We need 200 of these a year, two for each printed hand. Each one tightens a finger cord.

It slides in a bore 6.5 mm square, with corners of 0.5 mm radius. The bore's closed rear end is x = 0, and the housing's front face is at x = 27.5. At mid-height each side wall has a groove for the cord, 2 mm high, from x = 19.6 to the front face; across both grooves the bore is 8.6 mm wide. A tapping screw, ST2.9, comes through the rear end on the bore's axis and reaches to x = 16.4. It must draw your part back from x = 8 to x = 0 at its rear face, cutting its own thread.

A braided cord, 0.6 mm thick, comes from the front, passes across your part from one side to the other and returns forwards. It must slide freely there, because it shares its pull between two fingers. Its crossing lies at mid-height, about 30 mm from the bore's end before tightening. The two runs together pull with up to 31 N, several hundred times a day.

Cord and screw pull this pin from opposite ends, so it is printed lying down and solid, in PLA, with the layers along the pull.

It is a 6 mm square bar, 26 mm long. The square keeps it from turning with the screw and leaves 0.25 mm a side in the bore. The 0.5 mm chamfers clear the bore's corners.

The pilot hole is 2.3 mm wide and 19 mm deep. The screw starts with 8.4 mm of engagement and ends with 16.4, so it never reaches the bottom.

The cross eye is 2 mm high. Its front side is rounded on 2 mm at both mouths, so the cord slides round a bend and not over an edge. Above and below the eye two webs of 2 by 6 mm remain, and 31 N stresses them with only 1.3 MPa. Wear by the cord matters more than strength here, and has to be tested.

The part in CadQuery (millimetres):

```python
"""Tension pin. Here x = 0 is its own rear face, which meets the bore's end only when fully tightened."""

import cadquery as cq

PULL_A = 6
PULL_L = 26
PULL_EDGE = 0.5
EYE = 4.4
EYE_D = 2
EYE_R = 2  # the cord slides round this radius on each side of the eye
PILOT_D, PILOT_L = 2.3, 19

pin = (
    cq.Workplane("XY")
    .box(PULL_L, PULL_A, PULL_A, centered=(False, True, True))
    .edges()
    .chamfer(PULL_EDGE)
    .faces("<X")
    .workplane(centerOption="CenterOfBoundBox")
    .hole(PILOT_D, PILOT_L)
)

nose = (
    cq.Workplane("XY")
    .box(PULL_L, PULL_A, EYE_D, centered=(False, True, True))
    .edges("|Z and <X")
    .fillet(EYE_R)
    .translate((PULL_L - EYE + EYE_D / 2, 0, 0))
)
eye = (
    cq.Workplane("XY")
    .box(EYE_D + EYE_R, 2 * PULL_A, EYE_D, centered=(False, True, True))
    .translate((PULL_L - EYE - EYE_D / 2, 0, 0))
    .cut(nose)
)

result = pin.cut(eye)
```
